The top cover of a spraying drone is held by two M3 screws in each side wall. Please design the part that takes these screws and ties them to the deck inside.

Heights count from the deck's top face, distances from the craft's centre plane. The deck ends at 144 mm. Two M3 screws into standoffs are available at 132 mm, 16 mm each side of the middle. The cover's inner wall stands at 153.1 mm at deck level and leans outward by 4 degrees going down. It is slightly bowed, and comes 0.27 mm closer 22 mm from the middle. The cover's screws enter square to the wall, 9 mm below the deck's top and also 16 mm each side of the middle.

The cover comes off often, and only its outside can be reached. Allow a 20 N upward pull. Expect damp air with traces of spray. We need 800 a year.

The screws must find a thread behind a leaning wall, below the deck's edge. An angle does this: one leg lies on the deck and the other hangs along the wall. I cut it from 1.5 mm 5052-H32, which folds well at an inside radius of 1.5 mm, and anodise it.

The fold is 86 degrees, so the flange follows the wall. It leaves 0.3 mm at the middle; the bowed wall almost touches the ends of the 44 mm width. Tightening therefore hardly bends the cover.

The flange has two 4.25 mm holes for clinch nuts, as nobody can hold a loose nut in there. It is 16.5 mm deep, which leaves nearly 6 mm of metal below the holes' centres. The shank of a usual M3 clinch nut measures up to 4.22 mm, so a 4.2 mm hole could be 0.02 mm too small for it. The holes' tolerance is +0.08 and -0.

The pull acts 20.7 mm from the deck screws. Across their two 3.4 mm holes that gives 20 x 20.7 / (37.2 x 1.5² / 6) = 30 MPa, far below yield.

The part in build123d (millimetres):

```python
"""Canopy bracket. It lies on the deck, and its flange hangs along the canopy's side.
Here z counts from the canopy's lower edge, 20 mm below the deck's top face, and x from the craft's centre plane."""

from math import cos, radians, tan
from build123d import *

CLEAR = {3: 3.4, 4: 4.5, 5: 5.5}
WALL, SHELL_DRAFT = 2.5, 4
BODY_X = 157
SIDE_SCREW_Y, SIDE_SCREW_Z = 16, 11  # the canopy's screws
ANGLE_T, ANGLE_W, ANGLE_START, ANGLE_DROP, ANGLE_PLAY, CLINCH_HOLE = 1.5, 44, 126, 16.5, 0.3, 4.25  # the brackets that take them; the clinch nuts' holes are +0.08 and -0
DECK_T = 2
CLAMP_H = 18
SPACER_X = 132
SUB = Mode.SUBTRACT


def rod(d, start, end, mode=Mode.ADD, d2=None):
    """A pin, boss or hole between two points; with d2 it tapers."""
    run = Vector(end) - Vector(start)
    plane = Plane(start, z_dir=run)
    add(Solid.make_cone(d / 2, d2 / 2, run.length, plane) if d2 else Solid.make_cylinder(d / 2, run.length, plane), mode=mode)


SIDE_SCREWS = [Pos(BODY_X - SIDE_SCREW_Z * tan(radians(SHELL_DRAFT)), y, SIDE_SCREW_Z) * Rot(0, 90 - SHELL_DRAFT, 0) for y in (-SIDE_SCREW_Y, SIDE_SCREW_Y)]
ANGLE_TOP = CLAMP_H + DECK_T + ANGLE_T
ANGLE_X = BODY_X - WALL - ANGLE_PLAY - ANGLE_TOP * tan(radians(SHELL_DRAFT))  # of its outer corner
ANGLE_INSIDE = -(WALL + ANGLE_PLAY) * cos(radians(SHELL_DRAFT)) - ANGLE_T  # along a canopy screw

wall = Plane((ANGLE_X, 0, ANGLE_TOP), x_dir=(1, 0, 0)).rotated((0, 90 - SHELL_DRAFT, 0))
foot, toe = (wall.from_local_coords((ANGLE_DROP, 0, z)) for z in (0, -ANGLE_T))
inner = (ANGLE_X - ANGLE_T * tan(radians(45 - SHELL_DRAFT / 2)), ANGLE_TOP - ANGLE_T)
with BuildPart() as bracket:
    with BuildSketch(Plane.XZ) as section:
        Polygon((ANGLE_START, ANGLE_TOP), (ANGLE_START, inner[1]), inner, (toe.X, toe.Z), (foot.X, foot.Z), (ANGLE_X, ANGLE_TOP), align=None)
        for corner, radius in ((inner, ANGLE_T), ((ANGLE_X, ANGLE_TOP), 2 * ANGLE_T)):
            fillet(section.vertices().sort_by_distance(corner)[0], radius)
    extrude(amount=ANGLE_W / 2, both=True)
    for y, at in zip((-SIDE_SCREW_Y, SIDE_SCREW_Y), SIDE_SCREWS):
        rod(CLEAR[3], (SPACER_X, y, inner[1]), (SPACER_X, y, ANGLE_TOP), SUB)
        rod(CLINCH_HOLE, at.position, (at * Pos(0, 0, ANGLE_INSIDE - 1)).position, SUB)

result = bracket.part
```
